Datum: the corner where a saddle plate's top meets an upright plate's back face.

- Stiffens the upright against fore-and-aft blows. Two braces, 21 mm each side of the centre line, share about 130 N acting 80 mm above the saddle, in either direction.
- Upright: holes for M3 screws 20 and 77 mm above the saddle; each screw reaches 5.2 mm into the brace.
- Saddle: one such hole, 50.5 mm behind the upright, with the same reach.
- Free width for each brace: from 16 to 25 mm off the centre line. A spanner and a circuit board need the space between the two.
- Four sensor leads, 2.8 mm thick, must cross from the outside to the inside and be tied to one brace.
- Dry, indoors, in view.
- 400 a year.

Each brace takes 65 N at 80 mm, or 5.2 N·m. Over the 50.5 mm to the foot screw that is about 100 N, easy for an M3 thread in aluminium. So the shape follows the screws and the leads rather than stress.

I mill it from 6 mm plate, which leaves 1.5 mm each side of an M3 thread in its edge. It is 63 mm long and 86 mm high, enough to pass both outer screws. A 6.5 mm post lies against the upright and a 6 mm rail on the saddle. A strut at 60° comes down from the post, levels out 21 mm above the saddle and returns to the rail at the rear. The window inside lets three of the leads through, and the 6.5 mm strut is slim enough for a cable tie.

All three threads lie in the middle of the thickness and the outline has no hand, so one piece serves both sides. Window corners have a 3.2 mm radius for a sturdy cutter. It is anodised black, with the threads masked.

The part in OpenSCAD (millimetres):

```openscad
// Brace.

$fn = 96;

PITCH = 0.5; // M3, ISO metric coarse
CORE = 2.5; // M3 tap drill
DRILL_POINT = 140;
EDGE = 0.3; // broken edges and lead-ins
BRACKET_T = 6;
BRACE_L = 63;
BRACE_H = 86;
BRACE_TOP = 12.5;
BRACE_KNEE = 68;
BRACE_TOE = 21;
BRACE_ANGLE = 60;
BRACE_RAIL = 6;
BRACE_STRUT = 6.5;
BRACE_INNER_R = 5;
BRACE_OUTER_R = 1.5;
WINDOW_R = 3.2;
BRACE_FOOT_SCREW = 50.5; // from the upright
BRACE_BACK_SCREWS = [20, 77]; // over the saddle
EDGE_TAP = 8; // M3 threads in the edges of plates
BRACE_RUN = (BRACE_KNEE - BRACE_TOE) / tan(BRACE_ANGLE);
EPS = 0.01;

// The side view, from the corner between saddle and upright: [x, y, corner radius], counterclockwise.
slope = tan(BRACE_ANGLE);
inset = BRACE_STRUT / sin(BRACE_ANGLE);
apex = BRACE_KNEE - (BRACE_STRUT + inset - BRACE_TOP) * slope;
sill = BRACE_TOE - BRACE_RAIL;

side = [
    [0, 0, 0],
    [0, BRACE_H, 0],
    [-BRACE_TOP, BRACE_H, BRACE_OUTER_R],
    [-BRACE_TOP, BRACE_KNEE, BRACE_INNER_R],
    [-BRACE_TOP - BRACE_RUN, BRACE_TOE, BRACE_INNER_R],
    [-BRACE_L, BRACE_TOE, BRACE_OUTER_R],
    [-BRACE_L, 0, 0]
];

window = [
    [-BRACE_STRUT, BRACE_RAIL, WINDOW_R],
    [-BRACE_STRUT, apex, WINDOW_R],
    [-BRACE_STRUT - (apex - sill) / slope, sill, WINDOW_R],
    [BRACE_RAIL - BRACE_L, sill, WINDOW_R],
    [BRACE_RAIL - BRACE_L, BRACE_RAIL, WINDOW_R]
];

// Unit normal of the edge from a to b, pointing into the outline.
function inward(a, b) = [a.y - b.y, b.x - a.x] / norm([b.x - a.x, b.y - a.y]);

// One corner of an outline that is shrunk by d, as a list of points.
function corner(a, p, b, d) =
    let (
        m = inward(a, p),
        n = inward(p, b),
        turn = atan2(m.x * n.y - m.y * n.x, m * n),
        miter = (m + n) / (1 + m * n),
        r = sign(turn) * p[2],
        start = atan2(m.y, m.x),
        steps = ceil(abs(turn) * $fn / 360)
    )
    p[2] == 0
        ? [[p.x, p.y] + d * miter]
        : [for (k = [0 : steps])
            let (t = start + turn * k / steps)
            [p.x, p.y] + r * miter - (r - d) * [cos(t), sin(t)]];

function outline(corners, d) =
    let (n = len(corners))
    [for (i = [0 : n - 1])
        each corner(corners[(i + n - 1) % n], corners[i], corners[(i + 1) % n], d)];

// A plate whose outline shrinks by d over the last stretch to each face.
module beveled_plate(corners, half, bevel, d) {
    layers = [[-half, d], [-half + bevel, 0], [half - bevel, 0], [half, d]];
    n = len(outline(corners, 0));
    points = [for (l = layers) for (p = outline(corners, l[1])) [p.x, p.y, l[0]]];
    walls = [for (j = [0 : 2]) for (i = [0 : n - 1])
        let (a = j * n + i, b = j * n + (i + 1) % n)
        each [[a, a + n, b + n], [a, b + n, b]]];
    polyhedron(
        points = points,
        faces = concat(
            [[for (i = [0 : n - 1]) i]],
            [[for (i = [n - 1 : -1 : 0]) 3 * n + i]],
            walls
        ),
        convexity = 6
    );
}

// A tap drill goes two pitches past the thread.
function drill_depth(tapped) = tapped + 2 * PITCH;

module drilled_hole(d, depth, point = true) {
    tip = point ? d / 2 / tan(DRILL_POINT / 2) : 0;
    rotate_extrude()
        polygon([[0, -depth - tip], [d / 2, -depth], [d / 2, EPS], [0, EPS]]);
}

module tapped_hole(d, depth, through = false) {
    drilled_hole(d, through ? depth + EPS : depth, point = false);
    if (!through)
        drilled_hole(CORE, drill_depth(depth));
}

difference() {
    rotate([90, 0, 0])
        difference() {
            beveled_plate(side, BRACKET_T / 2, EDGE, EDGE);
            beveled_plate(window, BRACKET_T / 2 + EPS, EDGE + EPS, -EDGE - EPS);
        }
    translate([0, 0, BRACE_BACK_SCREWS[0]])
        rotate([0, 90, 0])
            tapped_hole(3, BRACE_STRUT, through = true);
    translate([0, 0, BRACE_BACK_SCREWS[1]])
        rotate([0, 90, 0])
            tapped_hole(3, EDGE_TAP);
    translate([-BRACE_FOOT_SCREW, 0, 0])
        rotate([180, 0, 0])
            tapped_hole(3, BRACE_RAIL, through = true);
}
```
